Close the underside of a bearing housing that carries a grill's upright spindle. The cap keeps grease in and wash water out.

- The housing's lower end is a flat ring, 110 mm outside, with a 91 mm mouth.
- It has four M4 threaded holes, 9 mm deep, on a 100 mm circle.
- The spindle's end turns 5 mm above the ring's face and must not be touched.
- The cap carries no load beyond the grease.
- Its edge must not stand out past the housing.
- Below is open space. Splashes of fat and cleaning agent reach it.
- 25 a year; it comes off when the bearings are set.

A plain disc does this, since nothing passes through the housing's lower end. It is 109 mm across, 0.5 mm inside the housing's edge when centred. It can shift 0.25 mm on its screws, so a disc of 109.6 mm, with only 0.2 mm in hand, could stand out by 0.05 mm. Four 4.5 mm holes on the 100 mm circle suit M4 screws.

The thickness is 3 mm. The holes leave only 2.25 mm to the rim, and the sheet has to stay flat between four screws to close on the ring. The flat inner face leaves the full 5 mm to the turning spindle, so no dish or recess is needed.

Between bare sheet and bare ring, wash water would creep in and oil would seep out of the grease. So an unbroken 2 mm bead of oil-resistant silicone sealant goes on the ring, inside the screw holes, each time the cap is fitted. The old bead is scraped off first, and the new one cures before the grill is washed.

304 stainless stands the washing without a coating. The disc and its holes are laser-cut from sheet in one step, with nothing to machine afterwards.

The part in FreeCAD (millimetres):

```python
"""Spindle cap. Its outer face lies on z = 0; the face at z = 3 closes on the housing's ring, with a bead of sealant between."""

import FreeCAD as App
import Part
from FreeCAD import Vector
from math import cos, radians, sin

CLEAR = {3: 3.4, 4: 4.5, 5: 5.5, 6: 6.6, 8: 9, 10: 11}  # ISO 273 clearance holes
HOUSING_D = 110
HOUSING_CAP_BOLTS = 50


def polar(radius, angle):
    return radius * cos(radians(angle)), radius * sin(radians(angle))


def bolt_ring(radius, count):
    return [polar(radius, 360 * (k + 0.5) / count) for k in range(count)]


# 1 mm under the housing's size: stays inside its edge when it shifts on its screws
cap = Part.makeCylinder((HOUSING_D - 1) / 2, 3)
holes = [Part.makeCylinder(CLEAR[4] / 2, 5, Vector(x, y, -1)) for x, y in bolt_ring(HOUSING_CAP_BOLTS, 4)]

result = cap.cut(holes)
Part.show(result)
```
